A plastic release handle, 216 mm wide over its bosses, rocks through 12° on a steel bracket at the front of a cart's tub. Both have 8.5 mm bores in line: the bracket's two 4 mm ears are centred 80 mm either side of the middle, and the handle's bosses run from 84 to 108 mm. A return spring with a 10.8 mm bore sits between the ears. Design the pivot that joins them. It carries about 700 N at each side when the tub is lifted, must not work loose, and has to come out for repair. Conditions are wet and dirty. The maker builds 60,000 carts a year.

One through pin keeps both sides in line and carries the spring as well. An 8 mm bar turns freely in the 8.5 mm bores, even with its zinc coat, and leaves the coil room to tighten.

If the handle's load sat at the middle of each boss, 16 mm from the ear, 700 N would bend the pin with 11.2 Nm, or about 220 MPa. That leaves mild steel, with a yield of 235, almost no margin, so I use 23MnB4 bolt steel, quenched and tempered to class 8.8 once it is headed and drilled. Its yield of 640 MPa is 2.9 times the stress; left soft, it would be little better than mild steel.

The bar is cropped, headed at one end to 13 × 2.5 mm and cross drilled at the other. It measures 225 mm under the head. The 2.5 mm hole, 220.35 mm from the head, takes a split pin behind a 1.6 mm washer. That leaves 1.5 mm of end play, so the plastic is never clamped. For repair, the bracket is unscrewed from the tub first, because the tub's front wall blocks the pin's way out sideways.

The part in CadQuery (millimetres):

```python
"""Latch pin. The origin is under the head, 108 mm to one side of the handle's middle; the shank runs along -z."""

import cadquery as cq

PIVOT_D = 8
PIVOT_HEAD, PIVOT_HEAD_H, PIVOT_L, PIVOT_SPLIT_D, PIVOT_PLAY = 13, 2.5, 225, 2.5, 1.5
PIVOT_Y = 108
WASHER = {6: (6.4, 12, 1.6), 8: (8.4, 16, 1.6), 10: (10.5, 20, 2), 12: (13, 24, 2.5), 16: (17, 30, 3)}
PIVOT_SPLIT_Z = 2 * PIVOT_Y + PIVOT_PLAY + WASHER[8][2] + PIVOT_SPLIT_D / 2

head = cq.Workplane("XY").circle(PIVOT_HEAD / 2).extrude(PIVOT_HEAD_H)
shank = cq.Workplane("XY").circle(PIVOT_D / 2).extrude(-PIVOT_L)
split_hole = (
    cq.Workplane("XZ")
    .center(0, -PIVOT_SPLIT_Z)
    .circle(PIVOT_SPLIT_D / 2)
    .extrude(PIVOT_D, both=True)
)
pin = head.union(shank).cut(split_hole)

result = pin
```
